The two sides of a small guitar's body end at the tail, either side of a 12 mm wide filler strip, and need a block behind them to join them and to anchor a strap pin. From the tail's outer face and the top's crest: sides and strip are 2.3 mm thick and flat for 32 mm each way from the centre; the top's underside is 2.8 mm down; the back's inner face is 105.4 mm down at the sides' inner face and rises 2.5 degrees towards the neck. Top and back are arched across to 12 m and 4.6 m radius. The strap pin is held by a 3.5 x 25 mm wood screw on the centreline, 54 mm down, whose point ends 16 mm inside the outer face. The pin carries a 1.7 kg guitar on a moving player. Yearly need: 400.

Both the seam and the screw want solid wood here, so this is a mahogany block, sawn to its side profile with the lower end sloped to meet the back.

At 60 mm wide it gives each side 24 mm of gluing face beyond the filler strip and still sits on the flat of the tail. It is 18 mm thick. The screw bites 16 - 2.3 = 13.7 mm and stops more than 4 mm short of the inner face, so no point stands out inside the body. A 2.5 mm pilot hole, drilled through in a jig, keeps the 3.5 mm screw from splitting the block. The two inner upright edges are milled off with 8 mm chamfers, which saves a little weight.

The model, in CadQuery:

```python
"""Tail block."""

import math
import cadquery as cq

DEPTH, BACK_TILT = 108, 2.5  # at the tail; the body is shallower at the neck
TOP_R, BACK_R = 12000, 4600  # both plates are arched across the grain only, not domed lengthwise
TOP_T, BACK_T, SIDE_T = 2.8, 2.5, 2.3
BLOCK_W = 60
TAIL_BLOCK_T = 18
BLOCK_CHAMFER = 8
END_PIN_Z = -54
END_PILOT = 2.5
BOARD_R = 406


def tan(degrees):
    return math.tan(math.radians(degrees))


def sag(x, radius=BOARD_R):
    return radius - math.sqrt(radius**2 - x**2)


def block_corners(y0, y1, origin=0):
    """A block seen from the side, between the top and the sloping back."""
    floor = [(y, (origin + y) * tan(BACK_TILT) + BACK_T + sag(BLOCK_W / 2, BACK_R) + 0.01 - DEPTH) for y in (y0, y1)]
    top = -TOP_T - sag(BLOCK_W / 2, TOP_R)
    return [(y0, top), *floor, (y1, top)]


TAIL_BLOCK = block_corners(SIDE_T, SIDE_T + TAIL_BLOCK_T)


def block(corners, inner):
    return (
        cq.Workplane("YZ")
        .polyline(corners)
        .close()
        .extrude(BLOCK_W / 2, both=True)
        .edges("|Z")
        .edges(inner)
        .chamfer(BLOCK_CHAMFER)
    )


end_pin_hole = (
    cq.Workplane("XZ", origin=(0, 0, END_PIN_Z))
    .circle(END_PILOT / 2)
    .extrude(-2 * TAIL_BLOCK_T)
)

result = block(TAIL_BLOCK, ">Y").cut(end_pin_hole)
```
